Provide the screw points on a drone's HDPE spray tank: 1,200 a year. The tank's wall is 3 mm thick, with a 26 mm hole for each on a flat ledge that is nearly 35 mm wide between its rounded edges. Four points carry the full tank and take 173 N each in a 3 g landing, pulling up out of the ledge; the other two hold a strap over 6 kg of batteries. Each takes an M5 screw in a bought brass heat-set insert, 6 mm across under its knurl and 10 long. No liquid may reach the screw, and nothing may leak.

The boss is a blind plug of the tank's own HDPE, so it can be spin welded and no fastener passes into the spray. It is turned from rod, then faced and drilled for its insert.

A flange 32 mm across and 2 thick sits on the ledge, and a 26 mm spigot fills the wall. The flange alone gives a weld of π/4 × (32² − 26²) = 273 mm², so 173 N pulls on it with 0.6 MPa.

Below the wall it narrows to a 14 mm nose that ends 13 mm under the ledge. The insert's hole is 5.9 mm wide and 10.5 deep, with 4 mm of plastic round it and nearly 3 mm under the drill's point. Round the insert the same load shears the plastic with 173 / (π × 6 × 10) = 0.9 MPa.

The part in CadQuery (millimetres):

```python
"""Tank boss."""

import cadquery as cq

TANK_WALL = 3
TANK_BOSS_D, TANK_BOSS_T, TANK_BOSS_HOLE, TANK_BOSS_NOSE = 32, 2, 26, (14, 13)  # blind, and nearly as wide as the ledge
TANK_INSERT_L = 10
TANK_INSERT_HOLE = 5.9


def half_section(*points):
    """Radius and height of a round piece, ready to be revolved about z."""
    return cq.Workplane("XZ").polyline(points).close()


def drilled(d, depth):
    """A blind hole down from z = 0 that ends in the drill's point."""
    r = d / 2
    return half_section((0, 0), (r, 0), (r, -depth), (0, -depth - 0.6 * r)).revolve(360, (0, 0), (0, 1))


def tank_boss_profile():
    nose, length = TANK_BOSS_NOSE
    return [(0, -length), (nose / 2 - 1, -length), (nose / 2, 1 - length), (nose / 2, -TANK_WALL - 2), (TANK_BOSS_HOLE / 2, -TANK_WALL), (TANK_BOSS_HOLE / 2, 0), (TANK_BOSS_D / 2, 0),
            (TANK_BOSS_D / 2, TANK_BOSS_T), (0, TANK_BOSS_T)]


boss = (
    half_section(*tank_boss_profile())
    .revolve(360, (0, 0), (0, 1))
    .cut(drilled(TANK_INSERT_HOLE, TANK_INSERT_L + 0.5).translate((0, 0, TANK_BOSS_T)))
)

result = boss
```
